- Insulates the copper in one stator slot of a 230 V motor from the iron.
- The slot, measured from the shaft axis along its own centreline: 9.4 wide at 35.0, growing evenly to 18.0 at its flat floor at 50.9. Corners have R0.5.
- Toward the bore two tooth tips close it, each reaching 3.2 in from the slot's side and square to it, so their backs slope by 15°, away from the shaft toward the opening. They leave an opening 3.2 wide, through which a winding needle passes.
- The iron is 80 long, with sharp stamped edges at both ends.
- After winding, a wedge 0.6 thick is pushed in behind the tips and ends 0.65 short of each side of the slot.
- Winding temperature up to 155 °C; resin is drawn in afterwards.
- 36,000 a year.

Copper must stay away from iron on the slot's sides, at its opening and at both ends, and every tenth of thickness costs room for wire. I use a polyester laminate 0.35 thick, of a grade made for 155 °C. It comes as a channel already creased to the slot, so the shop only cuts it to length.

The channel lies on floor and sides. Its two lips turn in behind the tooth tips by 3.1, just short of their 3.2, so they stay out of the needle's way. They lap the wedge by 2.45 on each side, and a spark would have to creep along that lap and round the wedge's edge.

At 86 long, the liner stands 3 out of the iron at each end, which keeps the wire off the stamped edges. The inner creases have R0.3.

The model, in OpenSCAD:

```openscad
// Slot liner.

$fn = 96;

SHEET_T = 0.5;
SHEETS = 160;
STACK_L = SHEET_T * SHEETS;
SLOTS = 12;
TOOTH_W = 9;
SLOT_TOP = 35;
SLOT_FLOOR = 51.5;
LINER_T = 0.35;
LINER_R = 0.3;
LINER_OVER = 3;
LINER_LIP = 3.1;  // the lips lap the wedge: over 3 of creepage there and at both ends

function polar(radius, angle) = radius * [cos(angle), sin(angle)];

function turned(point, angle) =
    let (c = cos(angle), s = sin(angle))
    [point.x * c - point.y * s, point.x * s + point.y * c];

function reversed(points) = [for (i = [len(points) - 1 : -1 : 0]) points[i]];

// The same points across the y axis, in reverse order.
function mirrored(points) = [for (p = reversed(points)) [-p.x, p.y, p.z]];

function lean(height, angle) = height * tan(angle);

function unit(v) = v / norm(v);

// The arc that rounds corner p on the way from one point to the next.
function corner_arc(from, p, to, radius) =
    let (
        a = unit(from - p),
        b = unit(to - p),
        half = acos(a * b) / 2,
        centre = p + unit(a + b) * radius / sin(half),
        start = p + a * radius / tan(half) - centre,
        first = atan2(start.y, start.x),
        sweep = (180 - 2 * half) * sign(b.x * a.y - b.y * a.x),
        steps = ceil($fn * abs(sweep) / 360)
    )
    [for (i = [0 : steps]) centre + polar(radius, first + sweep * i / steps)];

// A face through the points; the third number rounds that corner, 0 leaves it sharp.
module outline(points) {
    n = len(points);
    xy = [for (p = points) [p.x, p.y]];
    polygon([
        for (i = [0 : n - 1])
            each points[i].z > 0
                ? corner_arc(xy[(i + n - 1) % n], xy[i], xy[(i + 1) % n], points[i].z)
                : [xy[i]]
    ]);
}

// A slot lies about +y between parallel-sided teeth; x and y are measured on the tooth at its right.
function slot_point(x, y) = turned([-x, y], -180 / SLOTS);

// Where the slot's flat floor meets its side, both set in by a thickness.
function floor_corner(inset) =
    slot_point(TOOTH_W / 2 + inset, SLOT_FLOOR - lean(inset, 45 + 90 / SLOTS));

LINER_L = STACK_L + 2 * LINER_OVER;

function skin(inset, radius) =
    let (
        top = SLOT_TOP + inset,
        half = [
            concat(slot_point(TOOTH_W / 2 + LINER_LIP, top), 0),
            concat(slot_point(TOOTH_W / 2 + inset, top), radius),
            concat(floor_corner(inset), radius)
        ]
    )
    concat(half, mirrored(half));

// A channel on the slot's floor and sides, with lips that turn in behind the tooth tips.
module liner_section() {
    outline(concat(skin(0, LINER_R + LINER_T), reversed(skin(LINER_T, LINER_R))));
}

module liner() {
    linear_extrude(height = LINER_L, center = true)
        liner_section();
}

liner();
```
